On each forearm of a white toy robot sits a small raised black bar, purely as decoration. The forearm is a hollow shell in two halves, and its seam runs down the middle of the bar's place.

Requirements, measured from the elbow down the forearm:
- The front wall's outer face lies 8.7 mm ahead of the forearm's axis; the wall is 1.6 mm thick.
- The seam passes through a window 2.7 mm wide, from 4.85 to 13.65 mm below the elbow. Each half has one side of it.
- Behind the wall, 10 mm is free.
- The bar should cover the window and stand no more than 2 mm proud.
- No working load, but a fingernail must not lift it out, and the black must last.
- Two per toy, 200,000 a year.

The seam runs through the window, so the two forearm halves can close round the bar and hold it. That saves glue and a curing step on 200,000 pieces.

In section the bar is an uneven I. The visible face is 5 × 11 mm and 1.2 mm thick, with a half-round lower end and 0.4 mm edge radii. It covers the window all round. A web 2.4 mm wide passes through, and a foot 4.4 mm wide sits behind the wall. The foot overlaps the window by 0.85 mm on each side, so a fingernail can't draw it out. Between face and foot there is 1.95 mm for the 1.6 mm wall.

It is moulded in black ABS, so there is no paint to wear. The mould draws sideways, across the web, which forms both grooves without slides. The gate is on the foot, out of sight.

CAD program (build123d, mm):

```python
"""Forearm bar."""

import math
from build123d import *

def tan(degrees):
    return math.tan(math.radians(degrees))


WALL = 1.6  # shells
RIB = 1.2  # half the web's width
FOREARM_FRONT = 8.7
BAR_FROM, BAR_L, BAR_W, BAR_H = 4.5, 11, 5, 1.2


def block(x, y, z, axis="z", draft=0):
    """A rib, pad or pocket between pairs of limits. Along axis it runs from the first limit, its root, to the second, where it has these sizes."""
    limits, k = [x, y, z], "xyz".index(axis)
    (root, tip), (u, v) = limits[k], [sorted(limits[i]) for i in range(3) if i != k]
    rims = []
    for level, grow in ((root, abs(tip - root) * tan(draft)), (tip, 0)):
        corners = [[u[0] - grow, v[0] - grow], [u[1] + grow, v[0] - grow], [u[1] + grow, v[1] + grow], [u[0] - grow, v[1] + grow]]
        rims.append(Wire.make_polygon([(*c[:k], level, *c[k:]) for c in corners]))
    sides = [Face(Wire.make_polygon([a @ 0, a @ 1, b @ 1, b @ 0])) for a, b in zip(rims[0].edges(), rims[1].edges())]
    return Solid(Shell([*map(Face, rims), *sides])).fix()


def about(half):
    return -half, half


face, top, end = FOREARM_FRONT + 0.05, -BAR_FROM, -BAR_FROM - BAR_L
with BuildPart() as bar:
    with BuildSketch(Plane.YZ.offset(face)):
        with BuildLine():
            Polyline((-BAR_W / 2, end + BAR_W / 2), (-BAR_W / 2, top), (BAR_W / 2, top), (BAR_W / 2, end + BAR_W / 2))
            ThreePointArc((BAR_W / 2, end + BAR_W / 2), (0, end), (-BAR_W / 2, end + BAR_W / 2))
        make_face()
    extrude(amount=BAR_H, dir=(1, 0, 0))
    fillet(bar.faces().sort_by(Axis.X)[-1].edges(), 0.4)
    add(block((face - WALL - 0.4, face + 0.1), about(RIB), (end + 2, top - 0.5)))  # web and foot, which the arm's halves trap
    add(block((face - WALL - 1.35, face - WALL - 0.35), about(BAR_W / 2 - 0.3), (end + 2, top - 0.5)))

result = bar.part
```
